- Needed: a support beside a pump skid for the cooling-water pipe and the control wiring; 50 a year.
- It stands on a steel side rail's top flange, 40 mm wide. Heights count from this flange.
- Pipe: 21.3 mm outside, level, its axis at 461 mm. Its outer side lies 1.65 mm outward of the flange's inner edge. An M6 U-bolt with legs 27.3 mm apart holds it.
- On the side away from the pipe, on the post's middle line: an M8 earth screw at 75 mm, and M5 screws for a terminal box at 137 and 207 mm.
- Also on that side, 13 mm beside the middle line: M5 screws at 43 and 305 mm for cable clips, and at 456 mm for a bonding wire.
- The whole water train weighs about 6 kg.
- Damp plant room. The earth screw and the bonding wire need bare metal.

Screw positions decide this part more than strength does. If the post bore the whole train, 60 N would act 15.7 mm from its middle plane. That is 0.94 N·m on 533 mm³ at the M8 hole, or about 2 MPa.

I take 40 x 10 mm flat bar in S235, sawn to 497 mm and welded upright on the rail. The pipe lies against its flat face, and two 6.6 mm holes take the U-bolt.

- **Width:** the M5 holes 13 mm off the middle keep 4.5 mm of metal beside them. In a 30 mm bar they would break out of the edge.
- **Thickness:** 10 mm gives the M8 earth screw 1.25 diameters of thread, so no screw needs a nut on the pipe's side.

All holes are drilled through from one face. The top end is chamfered 0.5 mm, because hands reach over it. The earth and bonding points are masked when the skid is painted, since paint would insulate them.

The model, in build123d:

```python
"""Post."""

from build123d import *

UP = (0, 0, 1)
FAR = (0, 1, 0)
REAR = (1, 0, 0)
SIDES = (-1, 1)
CUT = Mode.SUBTRACT
NPT_12 = 21.3
UNC_12 = 12.7  # 1/2-13 UNC
CLEAR = {4: 4.5, 5: 5.5, 6: 6.6, 8: 9, 10: 11, 12: 13.5, UNC_12: 13.5, 14: 15.5, 16: 17.5}
EDGE = 0.5
RAIL_H = 100
POST_W = 40
POST_T = 10
POST_TOP = 597
TRAIN_Z = 561
U_BOLT_SPAN = NPT_12 + 6
JUNCTION_Z = 272
JUNCTION_SCREWS = 70
CLIP_Z = 405
CLIP_SCREW = 13
EARTH_Z = 175
BOND_Z = TRAIN_Z - 5
EARTH_CLIP_Z = EARTH_Z - 32


def at(origin, way=UP, turn=0):
    """A place whose z points along way, turned about it."""
    across = FAR if abs(way[0]) > 0.5 else REAR
    return Plane(origin, x_dir=across, z_dir=way).location * Rot(0, 0, turn)


def rounds(places, way, d, length, mode=Mode.ADD):
    with Locations(*[at(place, way) for place in places]):
        Cylinder(d / 2, length, align=(Align.CENTER, Align.CENTER, Align.MIN), mode=mode)


def drill(places, way, d, depth):
    rounds(places, way, d, depth, CUT)


def block(xs, ys, zs, mode=Mode.ADD):
    with Locations(tuple(sum(span) / 2 for span in (xs, ys, zs))):
        Box(*(abs(b - a) for a, b in (xs, ys, zs)), mode=mode)


def faces_on(part, place, out):
    """The flat faces that look this way from the plane through a place."""
    plane = Plane(place, z_dir=out)
    return [face for face in part.faces().filter_by(plane) if face.normal_at().dot(Vector(out)) > 0 and plane.contains(face.center(), 1e-4)]


def break_rims(part, seats):
    """A chamfer round cut faces, each given by a point and the way out."""
    chamfer([edge for seat in seats for face in faces_on(part, *seat) for edge in face.outer_wire().edges()], EDGE)


POST_RIMS = [((0, 0, POST_TOP - RAIL_H), UP)]
U_BOLT_HOLES = [(0, 0, TRAIN_Z - RAIL_H + side * U_BOLT_SPAN / 2) for side in SIDES]
POST_TAPS = {5: [*[(CLIP_SCREW, 0, z - RAIL_H) for z in (EARTH_CLIP_Z, CLIP_Z, BOND_Z)], *[(0, 0, JUNCTION_Z - RAIL_H + side * JUNCTION_SCREWS / 2) for side in SIDES]],
             8: [(0, 0, EARTH_Z - RAIL_H)]}

with BuildPart() as post:
    block((-POST_W / 2, POST_W / 2), (0, POST_T), (0, POST_TOP - RAIL_H))
    break_rims(post, POST_RIMS)
    drill(U_BOLT_HOLES, FAR, CLEAR[6], POST_T)
    for thread, places in POST_TAPS.items():
        drill(places, FAR, thread, POST_T)

result = post.part
```
